- Presses a porcelain bushing's flange onto its seal on a transformer cover. Two of these parts share each of three bushings.
- Datum: top of the porcelain flange, on the bushing's axis.
- Flange: 110 mm across, its upper edge rounded to 2 mm. Above it the neck is 72 mm, with a 3 mm fillet at its root.
- The lowest shed is 136 mm across and starts 40 mm above the flange. The bushing already stands in place, with its sheds on.
- Four M10 studs on a 123 mm circle, at 45° to the joint between the two parts. They end 21 mm above the flange.
- Each stud is tightened to about 2 kN; the load must spread evenly, as porcelain cracks.
- Outdoor air under a roof.
- 1,800 a year.

A closed ring small enough to bear on the 110 mm flange can't pass the 136 mm shed, so the clamp is split across its middle. Each half slides in sideways over the stud tips. There it has 14 mm of height above the longer studs asked for below, and needs only its own 6 mm.

The bore is 82 mm, which clears the neck by 5 mm and its fillet too. The half bears on a band 12 mm wide. The outside is 151 mm, leaving 8.5 mm of steel beyond the two 11 mm stud holes. Each half stops 1 mm short of the centre line, so the halves never butt.

One pair alone doesn't spread the load evenly. A half's two studs pull 43.5 mm from the centre line, but an even load along the edge of the flange's flat face would centre at 34 mm. So each half tips outward: it lifts at the joint and presses hardest midway between its studs, where the porcelain may crack. There the steel is 34.5 mm wide and 6 mm thick. Each stud pulls 43.5 mm to the side of that section, and the flange can push back at 30.3 mm at most; 2 kN over the 13.2 mm between them bends it to at least 128 MPa.

So each bushing takes a second pair on top of the first, with its joint turned by 90°: each pair bridges the other's joint and keeps the ends there from lifting. That doubles the number to 3,600 a year. Two layers and a 10 mm nut take 22 mm, so the studs' designer is asked for studs 5 mm longer, which end 26 mm above the flange; the 14 mm of height left above them also lets the nuts in. With the load even, the lever is 9.75 mm, and the one unbroken layer at each joint bends to about 94 MPa, well below the 235 MPa at which S235 yields. The model below is one half ring; all four on a bushing are alike.

Flat S235 is laser-cut, tumbled to take off burrs that could mark the glaze, and zinc-plated.

The part in CadQuery (millimetres):

```python
"""Half ring; four of them clamp a bushing, in two layers with crossed joints."""

from math import cos, radians, sin
import cadquery as cq


def polar(radius, angle, centre=(0, 0)):
    return centre[0] + radius * cos(radians(angle)), centre[1] + radius * sin(radians(angle))


CLEAR = {4: 4.5, 5: 5.5, 6: 6.6, 8: 9, 10: 11, 12: 13.5, 16: 17.5}
HV_STUD_CIRCLE = 123
HALF_RING_T = 6


def hv_studs():
    return [polar(HV_STUD_CIRCLE / 2, 45 + 90 * k) for k in range(4)]


ring = (
    cq.Workplane("XY")
    .circle((HV_STUD_CIRCLE + 28) / 2)
    .circle(82 / 2)
    .extrude(HALF_RING_T)
)
ring = ring.cut(
    cq.Workplane("XY")
    .box(200, 101, HALF_RING_T, centered=(True, False, False))
    .translate((0, -100, 0))
)
ring = ring.cut(
    cq.Workplane("XY")
    .pushPoints(hv_studs()[:2])
    .circle(CLEAR[10] / 2)
    .extrude(HALF_RING_T)
)

result = ring
```
